A V12 diesel stands on four L-shaped steel legs, each on a spring isolator. The legs are too weak alone, and each gets two stiffeners inside its angle.

- Leg: 12.7 mm S235 plate, 200 mm wide, with an inside bend of 22 mm radius.
- Measured from the upright's outer face, the foot reaches 172 mm out and the isolator's bolt stands 97.3 mm out, midway across the leg.
- Measured from the foot's upper face, the upright is 447 mm high. Four M20 bolts hold it to the engine, 42 mm either side of the leg's middle, at heights of 307 and 407 mm. A socket must reach their heads.
- Load: the isolator's full rating of 1,500 kg, 14.7 kN upward at its bolt.
- Quantity: 800 a year.

Without stiffeners the upright would bend at 14,700 × 103.7 / (200 × 12.7² / 6) = 284 MPa, above the 235 MPa yield of its steel. A flat triangular rib on each side of the bolts cures that, laser cut from 9.53 mm S235 and welded in.

The rib is 437 mm high and 162 mm wide at the foot, which leaves 10 mm of leg beyond it at the top and at the toe for the weld. It narrows to 20 mm at the top, above the upper bolts. At the lower bolts it is still 65 mm deep. There the two ribs would carry the whole moment by themselves at 1,524,000 / (2 × 9.53 × 65² / 6) = 114 MPa.

The inner corner is clipped by 25 mm to clear the leg's bend. The toe ends in an upright edge 25 mm high instead of a sharp point. With their middles 82 mm from that of the leg, the ribs leave about 18 mm beside the corners of the bolt heads.

The model, in build123d:

```python
"""Engine leg rib.

y and z count from the crankshaft's axis, x from the middle of the rib's thickness.
The upright's outer face lies on y = 382.7, the foot's upper face on z = -417.3.
"""

from build123d import *

WEB = 9.53
PAD = 12.7
X, Y, Z = Vector(1, 0, 0), Vector(0, 1, 0), Vector(0, 0, 1)
WAY = {"X": X, "Y": Y, "Z": Z}
SKID_H = 210
MOUNT_Y = 480
ISOLATOR_H = 120
CRANK_Z = 760
FOOT_DROP = CRANK_Z - SKID_H - ISOLATOR_H
ENGINE_PAD_Y = 370


def outline(corners):
    """A sketch through corners (u, v), or (u, v, radius) where rounded."""
    with BuildSketch() as shape:
        Polygon(*[c[:2] for c in corners], align=None)
        for u, v, *radius in corners:
            if radius:
                fillet(shape.vertices().sort_by_distance((u, v, 0))[0], radius[0])
    return shape.sketch


def prism(sketch, axis, start, end, mode=Mode.ADD, at=Location()):
    """A sketch extruded along an axis, from start to end."""
    plane = {"X": Plane.YZ.offset(start), "Y": Plane.XZ.offset(-start), "Z": Plane.XY.offset(start)}[axis]
    add([at * Solid.extrude(plane * face, WAY[axis] * (end - start)) for face in sketch.faces()], mode=mode)


def about(middle, size):
    return middle - size / 2, middle + size / 2


y, z = ENGINE_PAD_Y + PAD, PAD - FOOT_DROP
with BuildPart() as rib:
    prism(outline([(y, z + 25), (y + 25, z), (MOUNT_Y + 65, z), (MOUNT_Y + 65, z + 25), (y + 20, 20), (y, 20)]), "X", *about(0, WEB))

result = rib.part
```
